Solvent at up to 60 bar leaves a pump tower through its front. The connection stays on an inner bracket while the front cover is drawn off forward over it.

Measured forward from the bracket's front face:

- The bracket is 2 mm thick, with a 12.2 hole, and is open behind.
- The cover's sheet lies from 1 to 2.5, with a 23 hole. A trim strip lies from 2.5 to 5, with a 16 hole.
- Both ends take a nut for 3.2 mm tube in a flat-bottomed 1/4-28 UNF port, 9 deep.
- A spanner must hold the part from the front while the tube is tightened.
- The gap round it should not show the inside.
- Wetted by all common organic solvents.
- 600 are needed a year.

Pressure and solvents call for 316 steel, and everything but two flats is round, so it is turned from bar and passivated.

A 21 mm flange, 2 thick, seats on the bracket. It fits inside the cover's 23 hole and closes the view behind the strip. An M12 x 1 thread goes through the bracket for a nut behind. In front, a 15 mm body passes the strip's 16 hole and ends at 12. Its last 5 mm have flats 13 across, which begin 2 in front of the strip, where a spanner reaches them.

The first 1 mm behind the flange is a plain land of 12 mm diameter, which centres the part in the bracket's 12.2 hole to within 0.1. With only the thread's 10.5 relief in that hole it could sit 0.85 off centre, and the strip's hole leaves it 0.5. The relief lies between 1 and 3 behind the flange, so the nut still runs up to the bracket's back.

At 25 long, two ports of 9 leave 7 mm of 2 mm passage between them. The thinnest wall is at the thread's root, about 2.2: 6 N/mm² x 3.2 / 2.2 = 9 N/mm², very little for this steel.

The model, in CadQuery:

```python
"""Outlet union. z = 0 is the bracket's face."""

import cadquery as cq

PORT_D = 6.35
PORT_PILOT = 5.5
PORT_THREAD = 7
PORT_DEPTH = 9
PASSAGE = 2
FINE_D = 12
UNION_D, UNION_HEAD, UNION_L, UNION_FLATS, UNION_FLATS_L = 15, 12, 25, 13, 5
UNION_FLANGE, UNION_FLANGE_T = 21, 2  # behind the strip
UNION_LAND = 1  # centres it in the bracket's hole
RELIEF_D = 10.5


def port(mouth, passage, bore=PASSAGE, d=PORT_D, pilot=PORT_PILOT):
    """A flat-bottomed port, 1/4-28 UNF unless given, and the passage behind it."""
    return (
        mouth.circle(d / 2).extrude(PORT_THREAD)
        .union(mouth.circle(pilot / 2).extrude(PORT_DEPTH, combine=False))
        .union(mouth.circle(bore / 2).extrude(passage, combine=False))
    )


def turned(*profile):
    """A body of revolution about z, from (diameter, z) corners."""
    return (
        cq.Workplane("XZ")
        .polyline([(d / 2, z) for d, z in profile])
        .close()
        .revolve(360, (0, 0), (0, 1))
    )


end = UNION_HEAD - UNION_L
union = turned(
    (0, end), (FINE_D - 1.4, end), (FINE_D, end + 0.7),
    (FINE_D, -UNION_LAND - 2), (RELIEF_D, -UNION_LAND - 2), (RELIEF_D, -UNION_LAND), (FINE_D, -UNION_LAND),
    (FINE_D, 0), (UNION_FLANGE, 0), (UNION_FLANGE, UNION_FLANGE_T), (UNION_D, UNION_FLANGE_T),
    (UNION_D, UNION_HEAD - 0.5), (UNION_D - 1, UNION_HEAD), (0, UNION_HEAD),
)
flats = (
    cq.Workplane("XY", origin=(0, 0, UNION_HEAD - UNION_FLATS_L))
    .pushPoints([(side * (UNION_FLATS + UNION_D) / 2, 0) for side in (-1, 1)])
    .rect(UNION_D, 2 * UNION_D)
    .extrude(UNION_FLATS_L)
)
union = (
    union.cut(flats)
    .cut(port(cq.Workplane("YX", origin=(0, 0, UNION_HEAD)), UNION_L))
    .cut(port(cq.Workplane("XY", origin=(0, 0, end)), UNION_L))
)

result = union
```
